The front castors of an indoor robot are lower than the deck they hang from. This part fills the gap at each one.

Requirements, from the castor's swivel axis:
- The castor's plate lies 58 mm below the deck's underside. Its four holes are 51.5 mm across the robot and 61.5 mm along it. They take M8 screws from below, with lock nuts on top that need a 15 mm circle each and a spanner.
- The deck has four 6.6 mm holes, 20 mm across and 72 mm along, with screws from above.
- A pipe limits the room to 47 mm inboard. There are 45 mm outboard and 50 mm fore and aft.
- Worst case, the 72 kg robot tips forward onto its two front castors: 353 N each, up to 25 mm off the axis.
- Mopped floors. Yearly need: 4,000.

Two level faces 58 mm apart, with nuts to tighten between them, suggest a channel with one open side. It is laser-cut from 6 mm S235, bent twice and zinc plated. The open side faces outboard, where a spanner can reach the nuts.

The web's outer face stands 46 mm inboard. The bend then ends 34 mm from the axis, just clear of the nuts, which reach 33.3 mm. The castor holes come within 4 mm of that bend and would be pulled out of shape, so they are drilled after bending. The upper flange is tapped M6, so no nuts are needed under the deck.

The web is the weakest section. With the wheel trailing outboard, the load acts 43 + 25 = 68 mm from the web's middle: 353 x 68 = 24 N m. Over 90 x 6 mm that is 24,000/540 = 44 MPa, a fifth of yield.

The model, in CadQuery:

```python
"""Castor bracket. The z axis is the castor's swivel axis, with z = 0 on the floor; x points outboard."""

import cadquery as cq

DECK_Z = 182
CASTOR_H = 124
CASTOR_HX = 61.5
CASTOR_HY = 51.5
CASTOR_PITCH = (CASTOR_HY, CASTOR_HX)
BRACKET_WEB, BRACKET_TIPS, BRACKET_W = -46, (19, 37), 90  # from the castor's swivel axis
BRACKET_T, BRACKET_PITCH = 6, (20, 72)
CLEAR = {3: 3.4, 4: 4.5, 5: 5.5, 6: 6.6, 8: 9}

inside = BRACKET_WEB + BRACKET_T
bend = 2 * BRACKET_T  # outer radius; the inner one is BRACKET_T

bracket = (
    cq.Workplane("XZ")
    .moveTo(BRACKET_TIPS[0], DECK_Z)
    .lineTo(BRACKET_WEB + bend, DECK_Z)
    .tangentArcPoint((BRACKET_WEB, DECK_Z - bend), relative=False)
    .lineTo(BRACKET_WEB, CASTOR_H + bend)
    .tangentArcPoint((BRACKET_WEB + bend, CASTOR_H), relative=False)
    .lineTo(BRACKET_TIPS[1], CASTOR_H)
    .lineTo(BRACKET_TIPS[1], CASTOR_H + BRACKET_T)
    .lineTo(BRACKET_WEB + bend, CASTOR_H + BRACKET_T)
    .tangentArcPoint((inside, CASTOR_H + bend), relative=False)
    .lineTo(inside, DECK_Z - bend)
    .tangentArcPoint((BRACKET_WEB + bend, DECK_Z - BRACKET_T), relative=False)
    .lineTo(BRACKET_TIPS[0], DECK_Z - BRACKET_T)
    .close()
    .extrude(BRACKET_W / 2, both=True)
)

# corners of the two tips
bracket = bracket.edges("|Z").filter(lambda e: e.Center().x > 0).fillet(8)

castor_holes = (
    cq.Workplane("XY", origin=(0, 0, CASTOR_H))
    .rarray(*CASTOR_PITCH, 2, 2)
    .circle(CLEAR[8] / 2)
    .extrude(BRACKET_T)
)
deck_holes = (
    cq.Workplane("XY", origin=(0, 0, DECK_Z))
    .rarray(*BRACKET_PITCH, 2, 2)
    .circle(6 / 2)
    .extrude(-BRACKET_T)
)

result = bracket.cut(castor_holes).cut(deck_holes)
```
